This is the housing of a guided air cylinder, 1,000 a year, for a 32 mm piston with 20 mm stroke at 10 bar on dry air; positions count from the bore's axis and the rear face. At each end a cover (33 mm O-ring seat, 34.8 mm flange) lies with its inner face 9 mm deep under a 35 x 1.5 circlip, two 24 x 30 bushes under 25 x 4 wipers guide 18 mm through-rods 47.5 mm left and right at the top, and the moving plate stops 54 mm up. It bolts down by four M6 on 82 x 34 and two 5 mm dowels 56 apart beside the back pair, carries a valve in front (3 mm ports 6.5 apart, centred 23.5 left and 25.5 up, M3 screws 25.5 x 7.5 diagonally), a magnetic switch and brackets on M3 square nuts all round, and has 145 x 55 mm of room.

Slots on four sides and a switch recess are long, constant shapes, so an extrusion of 6063-T6, 130 x 48 mm, gives them without milling. It is sawn and milled to 53 mm, which leaves 1 mm under the plate.

The recess is turned 45° to the front, so the switch sits close to the bore and inside the outline. The price is a wall of about 1 mm behind the circlip grooves.

Each bore end steps from 35 to 33 to 32 mm with cones between, so seals pass grooves and air slots untouched. The bore is honed to 32.05 because the hard anodising, needed for wear on dry air, closes it slightly.

Each port meets a drilling along the stroke, closed by a pressed ball. A crescent slot 2.5 mm high joins it to the chamber from the cover's seat, so nothing opens into the running bore.

The model, in CadQuery:

```python
"""Body."""

import math
import cadquery as cq

BORE = 32
HONED_D = BORE + 0.05  # honed to Ra 0.2; its hard coat closes it to the middle of H9
LEAD_IN, EDGE = 0.5, 0.3  # chamfers
DRILL_POINT = 140
POINT_SLOPE = 1 / math.tan(math.radians(DRILL_POINT / 2))
BODY_L, BODY_W, BODY_H = 130, 48, 53
CORNER = 2
DIE_R = 0.4  # the extrusion's least radius
SLOT_MOUTH, SLOT_DEPTH = 3.4, 4.8  # T-slots for M3 square nuts, JIS B 1163
SLOT_W, SLOT_LIP = 6, 1.5  # behind the mouth
SIDE_SLOT_PITCH = 104
END_SLOT_PITCH = 20.5
RECESS_ANGLE = -45  # the switch recess faces this way from the bore
RECESS_FLOOR, RECESS_WALL = 19, 13  # from the bore's axis: outward, and across
RECESS_X, RECESS_CORNER, RECESS_R = 34.5, 1.5, 1  # its right edge; the chamfer there; its fillets
RAIL_W, RAIL_LIP = 8.6, 1.2
RAIL_TOP, RAIL_FLOOR = 24, 19.5  # from the bore's axis
GUIDE_PITCH = 95
GUIDE_SEAT_DEPTH = 34.5  # to the bush's shoulder
GUIDE_ROOM_D = 20  # behind the bush
MOUNT_X, MOUNT_Y = 82, 34  # four M6 in the rear face
MOUNT_D, MOUNT_DEPTH = 6, 12
MOUNT_DRILL, MOUNT_DRILL_DEPTH = 5, 15
DOWEL_D, DOWEL_DRILL = 5, 4.8  # H7 holes for ISO 2338 pins, two in the rear face
BASE_DOWEL_X, BASE_DOWEL_DEPTH, BASE_DOWEL_DRILL_DEPTH = 56, 8, 10  # in line with the two back M6
CLIP_BORE_D, CLIP_EDGE = 35, 3
CLIP_GROOVE_D, CLIP_GROOVE_W = 37, 1.6  # for DIN 472 35 x 1.5
STEP_DEPTH = 5.6  # the cover's flange lies here
SEAT_D, SEAT_DEPTH = 33, 11.5  # the cover's O-ring seals here
SEAT_MOUTH_D, SEAT_LEAD_ANGLE = 33.8, 30  # the fitted O-ring is 33.6 across
BORE_LEAD_ANGLE = 20  # from the seat into the bore; the fitted piston seal is 32.8 across
PAD_X, PAD_Z = -23.5, 25.5  # midway between the ports
PORT_D, PORT_PITCH = 3, 6.5
PAD_SCREW_X, PAD_SCREW_Z = 25.5, 7.5  # two M3 on a diagonal
PAD_SCREW_D, PAD_SINK_D = 3, 3.8
PAD_THREAD_DEPTH, PAD_DRILL, PAD_DRILL_DEPTH = 6, 2.5, 7.5
EXTEND_Y, RETRACT_Y = 0, -10  # where the passages run along the stroke
AIR_SLOT_D, AIR_SLOT_W, AIR_SLOT_DEPTH = 30, 2.5, 8.7  # a crescent from each cover seat to its passage
OVERRUN = 1.5  # of a drilling past the one that it meets
BALL_SEAT_D = 3.94
BALL_SEAT_DEPTH = 4
BALL_DRILL, BALL_DRILL_DEPTH = 3.8, 4.6
GUIDE_BUSH_D = 24
WIPER_D = 25
WIPER_H = 4
GUIDES = [(side * GUIDE_PITCH / 2, 0) for side in (-1, 1)]
MOUNTS = [(i * MOUNT_X / 2, j * MOUNT_Y / 2) for i in (-1, 1) for j in (-1, 1)]
BASE_DOWELS = [(side * BASE_DOWEL_X / 2, MOUNT_Y / 2) for side in (-1, 1)]
PAD_SCREWS = [(PAD_X + side * PAD_SCREW_X / 2, PAD_Z + side * PAD_SCREW_Z / 2) for side in (-1, 1)]
EXTEND = (PAD_X - PORT_PITCH / 2, EXTEND_Y)
RETRACT = (PAD_X + PORT_PITCH / 2, RETRACT_Y)
REAR_FACE = cq.Workplane(cq.Plane((0, 0, 0), (1, 0, 0), (0, 0, -1)))  # its y runs against the body's
TOP_FACE = cq.Workplane("XY", origin=(0, 0, BODY_H))
FRONT_FACE = cq.Workplane("XZ", origin=(0, -BODY_W / 2, 0))


def turned_hole(points):
    """A round hole about the z axis, from its half section."""
    return cq.Workplane("XZ").polyline(points).close().revolve(360, (0, 0, 0), (0, 1, 0)).val()


def drilled(d, depth):
    """A blind drilling from the origin toward -z, with the drill's point."""
    return turned_hole([(0, 0), (0, -depth - d / 2 * POINT_SLOPE), (d / 2, -depth), (d / 2, 0)])


def seat(d, depth, lead):
    """A flat-bottomed hole from the origin toward -z, with a lead-in chamfer."""
    return turned_hole([(0, 0), (0, -depth), (d / 2, -depth), (d / 2, -lead), (d / 2 + lead, 0)])


def cone_length(large, small, angle):
    """The length of a lead-in between two diameters, at an angle to its axis."""
    return (large - small) / 2 / math.tan(math.radians(angle))


def bore_end():
    """One end of the bore, from the origin toward -z: circlip groove, step, cover seat and the two lead-ins."""
    clip, groove, seat_r, groove_end = CLIP_BORE_D / 2, CLIP_GROOVE_D / 2, SEAT_D / 2, CLIP_EDGE + CLIP_GROOVE_W
    ring_lead = STEP_DEPTH + cone_length(SEAT_MOUTH_D, SEAT_D, SEAT_LEAD_ANGLE)
    piston_lead = SEAT_DEPTH + cone_length(SEAT_D, BORE, BORE_LEAD_ANGLE)
    return turned_hole([
        (0, 0), (0, -piston_lead), (BORE / 2, -piston_lead), (seat_r, -SEAT_DEPTH), (seat_r, -ring_lead), (SEAT_MOUTH_D / 2, -STEP_DEPTH),
        (clip, -STEP_DEPTH), (clip, -groove_end), (groove, -groove_end), (groove, -CLIP_EDGE), (clip, -CLIP_EDGE), (clip, -LEAD_IN),
        (clip + LEAD_IN, 0),
    ])


def air_slot_centre(passage):
    """The middle of the crescent that reaches a passage's axis."""
    scale = 1 - AIR_SLOT_D / 2 / math.hypot(*passage)
    return passage[0] * scale, passage[1] * scale


def envelope():
    """The body without its slots and recess."""
    return cq.Workplane("XY").box(BODY_L, BODY_W, BODY_H, centered=(True, True, False)).edges("|Z").chamfer(CORNER)


def t_slot(lip, depth):
    """A slot that opens toward +x, with its mouth at the origin."""
    half = [(lip, SLOT_MOUTH / 2), (-lip, SLOT_MOUTH / 2), (-lip, SLOT_W / 2), (-depth, SLOT_W / 2)]
    return cq.Workplane("XY").polyline(half + [(x, -y) for x, y in reversed(half)]).close().extrude(BODY_H)


def body_profile():
    """The extrusion."""
    a = math.radians(RECESS_ANGLE)

    def turn(x, y):
        return x * math.cos(a) - y * math.sin(a), x * math.sin(a) + y * math.cos(a)

    mouth = (RECESS_FLOOR + BODY_W / 2 * math.sin(a)) / math.cos(a), -BODY_W / 2
    root = turn(RECESS_FLOOR, RECESS_WALL)
    knee = RECESS_X, root[1] + (RECESS_X - root[0]) * math.tan(a)
    recess = (
        cq.Workplane("XY")
        .polyline([mouth, (RECESS_X + RECESS_CORNER, -BODY_W / 2), (RECESS_X, RECESS_CORNER - BODY_W / 2), knee, root])
        .close()
        .extrude(BODY_H)
    )
    rail = (  # the switch rail
        cq.Workplane("XY")
        .box(RAIL_TOP - BORE / 2, RAIL_W, BODY_H, centered=(False, True, False))
        .translate((BORE / 2, 0, 0))
        .cut(t_slot(RAIL_LIP, RAIL_TOP - RAIL_FLOOR).translate((RAIL_TOP, 0, 0)))
        .rotate((0, 0, 0), (0, 0, 1), RECESS_ANGLE)
    )
    profile = envelope().cut(recess).union(rail)
    sides = [(i * SIDE_SLOT_PITCH / 2, j * BODY_W / 2, j * 90) for i in (-1, 1) for j in (-1, 1)]
    ends = [(i * BODY_L / 2, j * END_SLOT_PITCH / 2, 90 - i * 90) for i in (-1, 1) for j in (-1, 1)]
    for x, y, angle in sides + ends:
        profile = profile.cut(t_slot(SLOT_LIP, SLOT_DEPTH).rotate((0, 0, 0), (0, 0, 1), angle).translate((x, y, 0)))
    valleys = [root, knee, turn(RECESS_FLOOR, -RAIL_W / 2)]

    def in_valley(edge):
        centre = edge.Center()
        return any(math.hypot(centre.x - x, centre.y - y) < 1e-3 for x, y in valleys)

    profile = profile.edges("|Z").filter(lambda e: not in_valley(e)).fillet(DIE_R)
    return profile.edges("|Z").filter(in_valley).fillet(RECESS_R)


def cut_at(part, face, points, *tools):
    """Cut tools into the part at points of a face."""
    for tool in tools:
        part = part.copyWorkplane(face).pushPoints(points).cutEach(lambda loc: tool.moved(loc), True)
    return part


body = envelope().faces("|Z").edges().chamfer(EDGE).intersect(body_profile())
body = body.copyWorkplane(TOP_FACE).pushPoints([(0, 0)]).hole(HONED_D)
for face in (REAR_FACE, TOP_FACE):
    body = cut_at(body, face, [(0, 0)], bore_end())

# wiper seats, bush seats, room for the rods
body = cut_at(body, TOP_FACE, GUIDES, seat(WIPER_D, WIPER_H, EDGE))
body = (
    body.copyWorkplane(cq.Workplane("XY", origin=(0, 0, BODY_H - WIPER_H)))
    .pushPoints(GUIDES)
    .cskHole(GUIDE_BUSH_D, GUIDE_BUSH_D + 2 * EDGE, 90, GUIDE_SEAT_DEPTH - WIPER_H)
)
body = body.copyWorkplane(REAR_FACE).pushPoints(GUIDES).cskHole(GUIDE_ROOM_D, GUIDE_ROOM_D + 2 * EDGE, 90, BODY_H)

body = body.copyWorkplane(REAR_FACE).pushPoints(MOUNTS).cskHole(MOUNT_D, MOUNT_D + 2 * EDGE, 90, MOUNT_DEPTH)
body = cut_at(body, REAR_FACE, MOUNTS, drilled(MOUNT_DRILL, MOUNT_DRILL_DEPTH))
body = cut_at(
    body, REAR_FACE, [(x, -y) for x, y in BASE_DOWELS],
    seat(DOWEL_D, BASE_DOWEL_DEPTH, LEAD_IN), drilled(DOWEL_DRILL, BASE_DOWEL_DRILL_DEPTH),
)

body = body.copyWorkplane(FRONT_FACE).pushPoints(PAD_SCREWS).cskHole(PAD_SCREW_D, PAD_SINK_D, 90, PAD_THREAD_DEPTH)
body = cut_at(body, FRONT_FACE, PAD_SCREWS, drilled(PAD_DRILL, PAD_DRILL_DEPTH))

for (x, y), rear in ((EXTEND, True), (RETRACT, False)):
    # port
    body = cut_at(body, FRONT_FACE, [(x, PAD_Z)], drilled(PORT_D, BODY_W / 2 + y + OVERRUN))
    # passage and ball seat
    body = cut_at(
        body, REAR_FACE if rear else TOP_FACE, [(x, -y if rear else y)],
        drilled(PORT_D, (PAD_Z if rear else BODY_H - PAD_Z) + 2 * OVERRUN),
        drilled(BALL_DRILL, BALL_DRILL_DEPTH),
        seat(BALL_SEAT_D, BALL_SEAT_DEPTH, EDGE),
    )
    # air slot
    slot_x, slot_y = air_slot_centre((x, y))
    air_slot = (
        cq.Workplane("XY", origin=(0, 0, AIR_SLOT_DEPTH if rear else BODY_H - AIR_SLOT_DEPTH - AIR_SLOT_W))
        .pushPoints([(slot_x / 2, slot_y / 2)])
        .slot2D(math.hypot(slot_x, slot_y) + AIR_SLOT_D, AIR_SLOT_D, math.degrees(math.atan2(slot_y, slot_x)))
        .extrude(AIR_SLOT_W)
    )
    body = body.cut(air_slot)

result = body
```
